If a welding robot's control fails, its upper arm may run into the end of its travel at full speed. I want a replaceable stop that takes the blow, one at each end.

It stands on a flat seat with an M6 thread in its middle. At the end where the force is greater, a flat ear on the arm strikes it squarely, 127 mm from the shoulder axis. Up to 50 mm between seat and ear can be given to it, and a diameter of up to 30.

The drive's peak torque is 3060 N m and the weight of the stretched arm adds 1200 N m; the stop must bear both without a lasting set. A run-in brings about 975 J. The force should stay below 55 kN, for the sake of the castings. A 2 mm rubber buffer must be held on the struck end. Indoors, 0 to 45 °C. Two per robot, 600 a year.

Peak torque and weight press with (3060 + 1200) / 0.127 = 33.5 kN, which must leave no mark, while 975 J must be soaked up below 55 kN. A thin steel tube that folds lengthwise does both. A spring would throw the arm back.

I turn a cup from S235 bar, Ø25 with a 2 mm wall. Its section of 144 mm² yields at 144 × 235 = 34 kN, which is just enough. It leaves nothing for a thin wall: with the usual ±0.2 mm on both diameters the section could fall to 130 mm², which yields at 31 kN. So the outside is turned to 25 +0.1/0 and the bore to 21 0/-0.1. Over 16 mm thick, S235 is only guaranteed 225 MPa, so the bar is ordered with a certificate for 235. With 1.25 mm of wall it would yield at 22 kN.

I estimate a folding force of about 45 kN, so 975 J takes some 22 mm. The cup is 37 long with a 3 mm floor, which leaves 34 mm of wall to fold and room for the screw head at the bottom. The folding force has to be tested on real cups.

One M6 screw through the floor holds it, so a crushed cup is quickly changed. The open Ø21 mouth takes the stem of a push-in buffer. Mild steel matters: a hard one would crack instead of folding.

The model, in CadQuery:

```python
"""J2 stop cup."""

import cadquery as cq

CLEAR = {3: 3.4, 4: 4.5, 5: 5.5, 6: 6.6, 8: 9, 10: 11}
CUP_FLOOR = 3


class Cup:
    """A stop of mild steel, screwed down through its floor. It bears the arm's weight and the drive's peak torque; in a run-in it folds up, and is then renewed."""

    def __init__(self, d, wall, length, screw):
        self.d = d
        self.wall = wall
        self.length = length
        self.screw = screw

    @property
    def bore(self):
        return self.d - 2 * self.wall


J2_CUP = Cup(25, 2, 37, (6, 12))

cup = J2_CUP

result = (
    cq.Workplane("XY")
    .circle(cup.d / 2)
    .extrude(cup.length)
    .faces(">Z")
    .workplane()
    .cboreHole(CLEAR[cup.screw[0]], cup.bore, cup.length - CUP_FLOOR)
)
```
